On top of a router spindle's housing, the motor leads meet a round connector that faces backward. This part encloses them and carries the connector. Datum: the housing's flat top, at the centre of the fixing threads.

- Fixing: four M4 threads on a 45 mm square.
- Seal: a 56 mm square rubber gasket, 1.5 mm thick, to be squeezed to 1.2 mm; IP5X.
- Connector: axis 16 mm up; 19.6 mm sleeve; 29 mm square flange with four M2.5 screws on a 22 mm square. A 1.5 mm pad under it is squeezed likewise. Solder cups reach 12 mm in from the flange.
- Leads: they rise 18.5 mm behind the datum; leave slack for the connector to come 45 mm out for soldering.
- Earth: an M4 ring terminal, at most 0.1 ohm to the body.
- Room: 45 mm up, 40 mm to each side, 31 mm forward.
- Housing: up to 85 °C.
- 3,000 a year.

The gasket and the connector's flange set the size, 57 mm wide and 30.5 mm high. That leaves about 43 mm of free length ahead of the solder cups for the looped leads.

Die-cast A380 gives 2.4 mm walls, takes threads and conducts, so the connector's shell is earthed through the box. Three sides lean in by 2° to leave the die. The connector's face stands upright, so that the flange sits square, and is formed by a slide. Its wall is at least 3 mm round the connector. Beside the sunk M4 heads, just below the top chamfer, it thins to 1.7 mm and the side walls to 1.2 mm.

Feet round the four M4 holes and stops round the four M2.5 holes stand 1.2 mm proud. Metal meets metal there, so a hard-driven screw cannot crush the rubber.

The M2.5 threads use wall and stop together, at least 3 + 1.2 = 4.2 mm.

A boss hangs from the roof, with an M4 thread 8 mm deep for the earth terminal. Its face, the feet and the stops are masked when the box is powder coated.

The model, in build123d:

```python
"""Terminal box.

The origin is at the centre of the fixing threads, level with the box's rim: 1.2 mm above the housing's top.
+Y is forward. HEIGHT and PLUG_Z count from the housing's underside.
"""

from math import radians, tan
from build123d import *

CLEAR = {2.5: 2.9, 3: 3.4, 4: 4.5}
PITCH = {2.5: 0.45, 3: 0.5, 4: 0.7, 6: 1}
DRILL_ANGLE, DRAFT = 140, 2
HEIGHT = 55
BEVEL = 1.5
RIB_X = 22.5
COUNTERBORE = 7.5
INSIDE_R = 0.8
BOX_W = 57
BOX_H = 30.5
BOX_FACE = 28
BOX_SUNK = 4.5
BOX_CHAMFER = 1
BOX_WALL, BOX_BACK, BOX_PILLAR_R, FOOT_D, FOOT_HOLE, PORT_D, STOP_D = 2.4, 3, 4.8, 8, 6, 20, 5
BOSS_D, BOSS_L, BOSS_X, BOSS_Y, BOSS_TAP = 8, 9, -14.5, 8, 8  # for the box's earth screw, out of the leads' way
GASKET_R = 2
SQUEEZED = 1.2
BOX_Z = HEIGHT + SQUEEZED
PLUG_Z = 71
PLUG_SCREWS = 22
UP = (Align.CENTER, Align.CENTER, Align.MIN)
DOWN = (Align.CENTER, Align.CENTER, Align.MAX)


def slope(angle):
    return tan(radians(angle))


def corners(across, along):
    return [(x * across / 2, y * along / 2) for x, y in ((1, 1), (-1, 1), (-1, -1), (1, -1))]


def half_section(outline):
    with BuildSketch(Plane.XZ) as section:
        Polygon(*[(d / 2, z) for d, z in outline], align=None)
    return section.sketch


def drill_point(d):
    return d / 2 / slope(DRILL_ANGLE / 2)


def tap_drill(size, depth):
    """Diameter and full depth of the hole drilled for a blind thread."""
    return size - PITCH[size], depth + 1.6 * PITCH[size]


def blind_hole(d, depth, tapped=False):
    core, floor = tap_drill(d, depth) if tapped else (d, depth)
    with BuildPart() as hole:
        revolve(half_section([(0, 0), (0, -floor - drill_point(core)), (core, -floor), (core, 0)]))
        Cylinder(d / 2, depth, align=DOWN)
    return hole.part


BOX_SCREWS = corners(2 * RIB_X, 2 * RIB_X)
PLUG_HOLES = corners(PLUG_SCREWS, PLUG_SCREWS)


def bevelled(width, height, bevel):
    with BuildSketch() as outline:
        Rectangle(width, height)
        chamfer(outline.vertices(), bevel)
    return outline.sketch


def screw_well(mouth, foot, seat, top):
    """A drafted screw hole and its counterbore."""
    with BuildPart() as well:
        revolve(half_section([(0, foot), (mouth, foot), (CLEAR[4], seat), (COUNTERBORE, seat),
                              (COUNTERBORE + 2 * (top - seat) * slope(0.7), top), (0, top)]))
    return well.part


PORT = Location((0, -BOX_FACE, PLUG_Z - BOX_Z), (90, 0, 0))
BOSS = Location((BOSS_X, BOSS_Y, BOX_H - BOX_WALL - BOSS_L), (180, 0, -90))


def box_room():
    side = BOX_W / 2 - BOX_WALL
    with BuildPart() as room:
        with BuildSketch() as plan:
            with Locations((0, side)):
                Rectangle(2 * side, side + BOX_FACE - BOX_BACK, align=(Align.CENTER, Align.MAX))
            with GridLocations(BOX_W, BOX_W, 2, 2):
                pillar = BOX_W - 2 * (RIB_X - BOX_PILLAR_R)
                RectangleRounded(pillar, pillar, BOX_PILLAR_R, mode=Mode.SUBTRACT)
            fillet([v for axis in (Axis.X, Axis.Y) for end in (0, -1) for v in plan.vertices().group_by(axis)[end]], GASKET_R)
        extrude(amount=BOX_H - BOX_WALL)
        draft(room.faces().sort_by(Axis.Z)[1:-1], Plane.XY, DRAFT)
        with Locations(BOSS.position):
            Cone(BOSS_D / 2, BOSS_D / 2 + BOSS_L * slope(DRAFT), BOSS_L, align=UP, mode=Mode.SUBTRACT)
        fillet(room.edges().group_by(Axis.Z)[-1], INSIDE_R)
    return room.part


def box_port():
    with BuildPart() as port:
        with Locations(PORT):
            Cone(PORT_D / 2 - 0.2, PORT_D / 2 + 0.4, 2 * BOX_BACK, align=DOWN)
    return port.part


def box_casting():
    # The connector's face stands upright; the other three lean in.
    # Feet and stops round the screws set the squeeze of the gasket and of the pad under the connector.
    lean = BOX_H * slope(DRAFT)
    with BuildPart() as box:
        for z, inset in ((0, 0), (BOX_H, lean)):
            depth = BOX_FACE + BOX_W / 2 - inset
            with BuildSketch(Plane((0, depth / 2 - BOX_FACE, z))):
                add(bevelled(BOX_W - 2 * inset, depth, BEVEL))
        loft(ruled=True)
        chamfer(box.edges().group_by(Axis.Z)[-1], BOX_CHAMFER)
        add(box_room(), mode=Mode.SUBTRACT)
        add(box_port(), mode=Mode.SUBTRACT)
        with Locations(PORT), Locations(*PLUG_HOLES):
            Cone(STOP_D / 2, STOP_D / 2 - 0.1, SQUEEZED, align=UP)
        with Locations(*BOX_SCREWS):
            Cone(FOOT_D / 2 - 0.1, FOOT_D / 2, SQUEEZED, align=DOWN)
            add(screw_well(FOOT_HOLE, -SQUEEZED, BOX_H - BOX_SUNK, BOX_H), mode=Mode.SUBTRACT)
    return box.part


with BuildPart() as box:
    add(box_casting())
    with Locations(PORT), Locations(*PLUG_HOLES):
        Hole(2.5 / 2, 2 * BOX_BACK)
    with Locations(BOSS):
        add(blind_hole(4, BOSS_TAP, tapped=True), mode=Mode.SUBTRACT)

result = box.part
```
